- The plate under a drone's battery. It joins the feet of two hanging side brackets and carries the pack on rubber pads.
- Datum: the middle of the pack, seen from above.
- Bracket feet: flat, under the plate from x = 72 out to the uprights, which are 2 mm thick and have their inner faces at x = 99; y = ±48. The same on the other side.
- Screws: M4 at x = ±83, y = ±14, with nuts below.
- Pads: 16 mm across, glued on top at x = ±78, y = ±36.
- Load: 9.5 kg at 3 g, 280 N over the four pads.
- Wash water runs down the pack and must not stand here.
- One a drone, 2,000 a year.

The pads stand over the bracket feet, so most of the load passes straight through the plate: 280 / 4 = 70 N a pad. The plate also ties the brackets together; if it alone took the pads' moment, 140 × 22 / 31 mm³ = 99 MPa beside the middle hole, which flat sheet bears.

I cut it by laser from 2 mm 5052, tumble it to take off sharp edges and anodise it against wet and chemicals. No fold is needed, since the brackets already stiffen both ends.

It measures 192 × 96 mm, which leaves 3 mm to each upright, clear of the rounding inside its fold. The corners have a 4 mm radius. The four screw holes are 4.5 mm, with play for the brackets' folding tolerance. A 50 mm hole in the middle, away from pads and screws, drains the water and saves a little mass.

The model, in FreeCAD:

```python
"""Battery floor."""

import FreeCAD as App
import Part
from FreeCAD import Vector

SCREW_HOLE_D = 4.5
BATTERY = (196, 104, 284)
BOX_T = 2
BOX_W = 96

BOX_X = BATTERY[0] / 2 + 1 + BOX_T / 2
FLOOR_SCREWS = (83, 14)


def post(x, y, z0, z1, d):
    """An upright boss or hole, d across."""
    return Part.makeCylinder(d / 2, z1 - z0, Vector(x, y, z0))


def plate(outline, holes, thickness):
    x0, x1, y0, y1, r = outline
    sheet = Part.makeBox(x1 - x0, y1 - y0, thickness, Vector(x0, y0, 0))
    uprights = [e for e in sheet.Edges if abs(e.CenterOfMass.z - thickness / 2) < 1e-6]
    sheet = sheet.makeFillet(r, uprights)
    return sheet.cut([post(x, y, 0, thickness, d) for x, y, d in holes])


def floor_flat():
    x, y = FLOOR_SCREWS
    screws = [(side * x, end * y, SCREW_HOLE_D) for end in (-1, 1) for side in (1, -1)]
    return (4 - BOX_X, BOX_X - 4, -BOX_W / 2, BOX_W / 2, 4), screws + [(0, 0, 50)]


result = plate(*floor_flat(), BOX_T)
Part.show(result)
```
